The rod end of a 40 mm air cylinder needs a cover that seals and guides a 16 mm rod. Take its inner face as zero, up as outward.

- Cylinder: 42 mm seat with a shoulder at 0. A circlip holds the cover at 5.2; its lugs reach in to 32.7 mm diameter. The cylinder's top face is at 10.
- Above that face lies a plate with a 28 mm bore, which this cover must centre.
- A moving ram comes down to 14.5.
- Bought parts to house: O-ring 39 × 1.5, pressed bush 16 × 18 × 8, U-cup rod seal 16 × 22 × 2.5.

Air is at 10 bar at most. A rubber stop ring, 22 to 30 mm in diameter, strikes the inner face; allow 4.4 kN. We build 400 a year.

Rod bush, seal and rim must share one axis, or the seal wears on one side. I turn the cover from 6061-T6: the boss first, then rim, bush seat and seal groove in a single chucking, then anodise.

The boss is 27.96 in diameter and ends at 13. That is 3 mm into the plate's bore and 1.5 short of the ram. The bush presses 8 deep from the inner face against a 1 mm web. Next comes the seal's groove, 22 by 3, behind a 1 mm lip, with 3 mm of wall around it. The seal is folded in, so no separate retainer is needed. The rod passes web and lip through 16.4.

The rim is 5.2 thick. Its O-ring groove sits towards the inside, so the land that bears on the circlip is the wide one, 2.05 mm.

The part in build123d (millimetres):

```python
"""Front cover."""

from build123d import *

LEAD = 0.5  # lead-in of bores and spigots
SMALL_LEAD = 0.3  # the same at the rim's inner edge
PLAY = 0.04  # off the diameter of a pilot or a running shaft
SEAT_D = 42
SEAL_LEAD, SEAL_LEAD_R = 1, 0.35  # 20 degree lead-in for the bush
COVER_T = 5.2
COVER_GROOVE_D, COVER_GROOVE_W, COVER_LAND = 39.6, 2, 1.15  # the inner land is the narrow one; the outer bears on the circlip
BOSS_D = 28  # passes the circlip's lugs and centres the plate
FRONT_COVER_H = 13
FRONT_BOSS_H = FRONT_COVER_H - COVER_T
ROD_BUSH_OD, ROD_BUSH_L = 18, 8
ROD_HOLE = 16.4
ROD_SEAL_OD = 22
ROD_SEAL_GROOVE = 3
ROD_SEAL_LIP = 1
DOWN = (Align.CENTER, Align.CENTER, Align.MAX)


def turned(outline):
    """The half section of a round piece, from its (diameter, z) corners."""
    with BuildSketch(Plane.XZ) as section:
        with BuildLine():
            Polyline([(d / 2, z) for d, z in outline], close=True)
        make_face()
    return section.sketch


def cover_rim(boss_h):
    """(diameter, z) of a cover's outside, from its inner face over the O-ring groove to the end of its boss."""
    d, boss, groove, top = SEAT_D - PLAY, BOSS_D - PLAY, COVER_LAND, COVER_T + boss_h
    return [(d - 2 * SMALL_LEAD, 0), (d, SMALL_LEAD), (d, groove), (COVER_GROOVE_D, groove), (COVER_GROOVE_D, groove + COVER_GROOVE_W), (d, groove + COVER_GROOVE_W), (d, COVER_T),
            (boss, COVER_T), (boss, top - LEAD), (boss - 2 * LEAD, top)]


outside = turned([(0, 0), *cover_rim(FRONT_BOSS_H), (0, FRONT_COVER_H)])
bush_seat = turned([(0, 0), (ROD_BUSH_OD + 2 * SEAL_LEAD_R, 0), (ROD_BUSH_OD, SEAL_LEAD), (ROD_BUSH_OD, ROD_BUSH_L), (0, ROD_BUSH_L)])
with BuildPart() as cover:
    revolve(outside, Axis.Z)
    revolve(bush_seat, Axis.Z, mode=Mode.SUBTRACT)
    Hole(ROD_HOLE / 2)
    with Locations((0, 0, FRONT_COVER_H - ROD_SEAL_LIP)):
        Cylinder(ROD_SEAL_OD / 2, ROD_SEAL_GROOVE, align=DOWN, mode=Mode.SUBTRACT)

result = cover.part
```
